Design the hinge pin for a small toy limb; each toy has three, so we need 150 a year.

Measure from the outer face of the near cheek. That cheek is 1.2 mm thick with a 2.4 mm square hole. Next comes a 3.1 mm gap, where a 2.5 mm thick tongue with a 3.3 mm eye must keep turning freely. The far cheek is also 1.2 mm thick, has a 3.2 mm round hole, and ends at 5.5 mm.

The pin must not turn in the cheeks or work its way out, and fitting it must not pinch the tongue. The limb hangs from it and may be tugged with 10 N, square to the sides of the square hole. Forcing the hinge against its stop puts about 65 N across the pin.

It has to be removable for repairs, though the pin itself may be sacrificed. The shop has filament printers and a temperature-controlled iron, and buys in no hardware.

A press fit could split a 1.2 mm cheek, so I hold the pin with a head at each end. It is a shoulder rivet in PLA: a 4.5 mm head, a 3.0 mm journal 4.3 mm long, and a 2.2 mm square tenon through the near cheek.

The tenon stops it turning. The journal's shoulder lands on the inside of the near cheek, so pressing the second head can't close the gap on the tongue. That head is formed hot from the tenon's tail. Its 22 mm³ needs about 4.7 mm of tenon. For repairs it is cut off.

The pin is printed solid, lying on a flat 1.1 mm from its axis and level with the tenon's side. Its layers then run from head to head. The flat can end up under the load, as the tenon fits the square hole four ways round. With 65 N square to the flat, bending is about 32 × 1.5 / 2.2 = 22 MPa, against some 45 MPa along the layers.

The part in FreeCAD (millimetres):

```python
"""Pin. As staked. Origin under the near head; the shank points to -z and its flat to +y."""

import FreeCAD as App
import Part
from FreeCAD import Vector

BAR = 5.5  # over the outer faces of the two cheeks
TONGUE = 2.5  # thickness of the tongue
SIDE_PLAY = 0.3  # between the tongue and each cheek
SLOT = TONGUE + 2 * SIDE_PLAY
CHEEK = (BAR - SLOT) / 2
PUSH_PLAY = 0.2
CHEEK_HOLE = 3.2  # in the far cheek
PIN_D = CHEEK_HOLE - PUSH_PLAY  # the journal
TENON = 2.2  # square: it keeps the pin from turning
TENON_CORNER = 0.2  # chamfers that clear the mortise's corners
HEAD_D = 4.5
HEAD_HEIGHT = 1.5
HEAD_CHAMFER = 0.5


def pin_stem(tail=0):
    """The pin without its staked head; the tenon stands out of the near cheek by tail."""
    # Far head, journal
    head = Part.makeCylinder(HEAD_D / 2, HEAD_HEIGHT, Vector(0, 0, -BAR - HEAD_HEIGHT))
    rim = min(head.Edges, key=lambda e: e.CenterOfMass.z)
    head = head.makeChamfer(HEAD_CHAMFER, [rim])
    # Journal: its shoulder bears on the inside of the near cheek, so staking can't pinch the tongue
    journal = Part.makeCylinder(PIN_D / 2, BAR - CHEEK, Vector(0, 0, -BAR))
    stem = head.fuse(journal)
    # Flat, level with one side of the tenon: the pin is printed lying on it
    stem = stem.cut(
        Part.makeBox(
            2 * HEAD_D,
            HEAD_D,
            BAR + 2 * HEAD_HEIGHT,
            Vector(-HEAD_D, TENON / 2, -BAR - 2 * HEAD_HEIGHT),
        )
    )
    tenon = Part.makeBox(TENON, TENON, CHEEK + tail, Vector(-TENON / 2, -TENON / 2, -CHEEK))
    corners = [e for e in tenon.Edges if e.BoundBox.ZLength > CHEEK / 2]
    tenon = tenon.makeChamfer(TENON_CORNER, corners)
    return stem.fuse(tenon).removeSplitter()


# Near head, formed from the tenon's tail; it is cut off for repairs
near_head = Part.makeCylinder(HEAD_D / 2, HEAD_HEIGHT)
near_rim = max(near_head.Edges, key=lambda e: e.CenterOfMass.z)
near_head = near_head.makeChamfer(HEAD_CHAMFER, [near_rim])
pin = pin_stem().fuse(near_head).removeSplitter()

result = pin
Part.show(result)
```
